We need the body of a small servo motor, 3,000 a year. It holds the stator, carries the rotor's front bearing and bolts the motor to its machine. Datum: mounting face at x = 0, x rearward.

- Machine: 58 mm square seat, pilot bore 40 H7 for a 2.5 mm high pilot, four M4 bolts on a 63 circle at 45 degrees, put in and tightened from behind.
- Bearing 28 x 8, from x = 1.5 to 9.5, with a 1.2 mm circlip in front.
- Steel stator, 52.08 across, from x = 24 to 81. Its front winding is 49.2 across and starts at x = 17. Resin is poured round it.
- Rear housing at x = 100: spigot 51.97 x 5, four M2.5 screws at (±25.3, ±14.3).

Peak torque is 2 N m. About 70 W leave through the body, which may run 100 K above room temperature and must still grip the stator.

Heat and grip settle the material: aluminium carries the 70 W out. The body's 52 mm bore is 0.08 smaller than the stator. At 100 K it gains about 0.05 on the steel, so 0.03 of grip stays. At 3,000 a year a die casting in A380 beats milling a deep box from solid.

The die parts along the side flats, which lean 1 degree, and a slide from each end cores the inside. The wall is 3 mm at the flats and 1.9 at the corners, where four channels let a key run forward to the bolts. Just behind the 7.5 mm flange the channels are 1 mm deeper, so the 7 mm bolt heads clear the body.

A solid front wall round the bearing would be a thick lump. I core a ring 8 mm deep out of it, which leaves a boss with 3.5 mm of wall and gives the resin more metal to touch. The pilot, bearing seat, groove and stator bore are machined, and the rear threads are 7.5 mm deep.

CAD program (build123d, mm):

```python
"""Motor housing, drawn along z: z here is the brief's x, rearward from the mounting face at z = 0, and y is up."""

import functools
import math
from build123d import *

FRAME = 58
LEAD_IN = 0.4
PILOT_PLAY = 0.03
PITCH = {2.5: 0.45, 4: 0.7, 6: 1}
TAP_DRILL = {2.5: 2.05, 4: 3.3}
DRILL_POINT = 140
B6001 = (12, 28, 8, 17.1)
BORE_CLIP = {28: (29.4, 1.2, 2.9, 4.8), 30: (31.4, 1.2, 3, 4.8)}
CLIP_PLAY = 0.1
HOUSING_L = 100
FLANGE_T, FLANGE_R = 7.5, 3
FLAT_HALF, EDGE = 16, 0.8
CHANNEL_FOOT, CHANNEL_FLOOR = 24, 27.9
SCALLOP_FLOOR, SCALLOP_END = 26.9, 22.5
SIDE_DRAFT, END_DRAFT = 1, 3
MOTOR_PILOT_D, MOTOR_PILOT_H = 40, 2.5  # metric servo flange: pilot 40, four holes on a 63 circle, shaft 9 x 20
FLANGE_PCD, FLANGE_HOLE = 63, 4.8
FRONT_BEARING_X = 1.5
FRONT_WALL, FRONT_LIP_D = 12, 23
WINDING_ROOM_D = 49.8
FRONT_BOSS_D, FRONT_RECESS_D, FRONT_FLOOR, CAST_R = 35, 48.4, 4, 1  # cored out round the bearing's boss
TIE_AT = [(sx * 25.3, sy * 14.3) for sx in (1, -1) for sy in (1, -1)]
TIE_TAP = 7.5
STATOR_D = 52
STACK_X = 24
ABOVE = (Align.CENTER, Align.CENTER, Align.MIN)


def tan(degrees):
    return math.tan(math.radians(degrees))


def polar(r, degrees):
    return r * math.cos(math.radians(degrees)), r * math.sin(math.radians(degrees))


def circle_of(pcd, first, count=4):
    return [polar(pcd / 2, first + k * 360 / count) for k in range(count)]


def drill_depth(size, tap):
    return tap + 3 * PITCH[size]


def chamfered(points):
    """(diameter, z) along a turned contour; a third number breaks that corner at 45 degrees."""
    out = []
    for k, (d, z, *size) in enumerate(points):
        if not size:
            out.append((d, z))
            continue
        for other in (points[k - 1], points[(k + 1) % len(points)]):
            way = Vector((other[0] - d) / 2, other[1] - z).normalized() * size[0]
            out.append((d + 2 * way.X, z + way.Y))
    return out


def outline(points, plane=Plane.XY):
    return plane * Face(Wire.make_polygon(points))


def half_section(points):
    """The sketch that is revolved about z."""
    return outline([(d / 2, z) for d, z in chamfered(points)], Plane.XZ)


def ring_section(bore, outside, start, end, edge=None):
    corner = (edge,) if edge else ()
    return half_section([(bore, start, *corner), (outside, start, *corner), (outside, end, *corner), (bore, end, *corner)])


@functools.cache
def tapped(size, tap):
    """A blind tapped hole down from z = 0."""
    core, deep = TAP_DRILL[size], drill_depth(size, tap)
    with BuildPart() as hole:
        revolve(half_section([(0, 0), (size, 0), (size, -tap), (core, -tap), (core, -deep), (0, -deep - core / 2 / tan(DRILL_POINT / 2))]), Axis.Z)
    return hole.part


def facing(z, way, points):
    """Places on the face at z that looks along +z (way 1) or -z (way -1)."""
    return [Location((x, y, z), (0 if way > 0 else 180, 0, 0)) for x, y in points]


def side_at(y):
    """Half the housing's width at height y: the die parts at y = 0."""
    return FRAME / 2 - abs(y) * tan(SIDE_DRAFT)


def housing_section(floor):
    ledge = FLAT_HALF + EDGE
    with BuildSketch() as section:
        with BuildLine():
            Polyline((0, 0), (side_at(0), 0), (side_at(FLAT_HALF), FLAT_HALF), (side_at(FLAT_HALF) - EDGE, ledge), (CHANNEL_FOOT, ledge))
            ThreePointArc((CHANNEL_FOOT, ledge), polar(floor, 45), (ledge + 0.15, CHANNEL_FOOT))
            Polyline((ledge + 0.15, CHANNEL_FOOT), (ledge, FRAME / 2 - EDGE), (FLAT_HALF, FRAME / 2), (0, FRAME / 2), (0, 0))
        make_face()
        mirror(about=Plane.YZ)
        mirror(about=Plane.XZ)
    return section.sketch


def flange_section():
    top = FRAME / 2
    with BuildSketch() as section:
        Polygon((top, 0), (side_at(top), top), (-side_at(top), top), (-top, 0), (-side_at(top), -top), (side_at(top), -top), align=None)
        fillet([v for v in section.vertices() if abs(v.Y) > 1], FLANGE_R)
    return section.sketch


FLANGE_AT = circle_of(FLANGE_PCD, 45)
WASHER_HEEL = FLANGE_AT[0][1] - 2
FRONT_SEAT_END = FRONT_BEARING_X + B6001[2]
FRONT_GROOVE = (FRONT_BEARING_X - BORE_CLIP[28][1] - CLIP_PLAY, FRONT_BEARING_X)
HOUSING_PILOT = [(B6001[1], -MOTOR_PILOT_H), (MOTOR_PILOT_D - PILOT_PLAY, -MOTOR_PILOT_H, LEAD_IN), (MOTOR_PILOT_D - PILOT_PLAY, 0)]
HOUSING_SEAT = [(B6001[1] + 2 * LEAD_IN, -MOTOR_PILOT_H), (B6001[1], LEAD_IN - MOTOR_PILOT_H), (B6001[1], FRONT_SEAT_END), (FRONT_LIP_D, FRONT_SEAT_END), (FRONT_LIP_D, FRONT_WALL)]
HOUSING_BORE = [(STATOR_D + 0.8, HOUSING_L), (STATOR_D, HOUSING_L - 1), (STATOR_D, STACK_X), (WINDING_ROOM_D, STACK_X), (WINDING_ROOM_D, FRONT_WALL, 0.3), (FRONT_LIP_D, FRONT_WALL)]


def cored_ring(inside, outside, mouth, floor, over=0):
    """The section of a ring that is cored out from mouth to floor, with draft and a rounded floor; over carries it on past the mouth."""
    way, lean = math.copysign(1, mouth - floor), tan(END_DRAFT)
    deep = abs(mouth - floor)
    with BuildSketch(Plane.XZ, mode=Mode.PRIVATE) as ring:
        Polygon((inside / 2 - over * lean, mouth + way * over), (inside / 2 + deep * lean, floor), (outside / 2 - deep * lean, floor), (outside / 2 + over * lean, mouth + way * over), align=None)
        fillet([v for v in ring.vertices() if abs(v.Y - floor) < 1e-6], CAST_R)
    return ring.sketch.face()


def between_ends(start, end):
    """All between two faces that lean away from the parting; each is given as z at the parting and z at the top."""
    top = FRAME / 2
    corners = [(-top, start[1]), (0, start[0]), (top, start[1]), (top, end[1]), (0, end[0]), (-top, end[1])]
    return extrude(outline(corners, Plane.YZ), FRAME, both=True, mode=Mode.PRIVATE)


def housing_outside(start, end):
    flange_back = [FLANGE_T + (WASHER_HEEL - y) * tan(SIDE_DRAFT) for y in (0, FRAME / 2)]
    scallop_end = [SCALLOP_END + (y - WASHER_HEEL) * tan(END_DRAFT) for y in (0, FRAME / 2)]
    with BuildPart() as body:
        extrude(housing_section(CHANNEL_FLOOR), end, dir=(0, 0, 1))
        add(between_ends((0, 0), scallop_end), mode=Mode.SUBTRACT)
        extrude(housing_section(SCALLOP_FLOOR), 2 * SCALLOP_END, dir=(0, 0, 1))
        with BuildPart():
            extrude(Plane.XY.offset(start) * flange_section(), SCALLOP_END, dir=(0, 0, 1))
            add(between_ends((start, start), flange_back), mode=Mode.INTERSECT)
    return body.part


with BuildPart() as housing:
    add(housing_outside(0, HOUSING_L))
    revolve(half_section([*HOUSING_PILOT, (B6001[1], 0)]), Axis.Z)
    revolve(half_section([(0, HOUSING_L), *HOUSING_BORE[:-1], *HOUSING_SEAT[::-1], (0, -MOTOR_PILOT_H)]), Axis.Z, mode=Mode.SUBTRACT)
    revolve(cored_ring(FRONT_BOSS_D, FRONT_RECESS_D, FRONT_WALL, FRONT_FLOOR), Axis.Z, mode=Mode.SUBTRACT)
    revolve(ring_section(FRONT_LIP_D, BORE_CLIP[28][0], *FRONT_GROOVE), Axis.Z, mode=Mode.SUBTRACT)
    with Locations(*FLANGE_AT):
        Cylinder(FLANGE_HOLE / 2, FLANGE_T, align=ABOVE, mode=Mode.SUBTRACT)
    with Locations(*facing(HOUSING_L, 1, TIE_AT)):
        add(tapped(2.5, TIE_TAP), mode=Mode.SUBTRACT)

result = housing.part
```
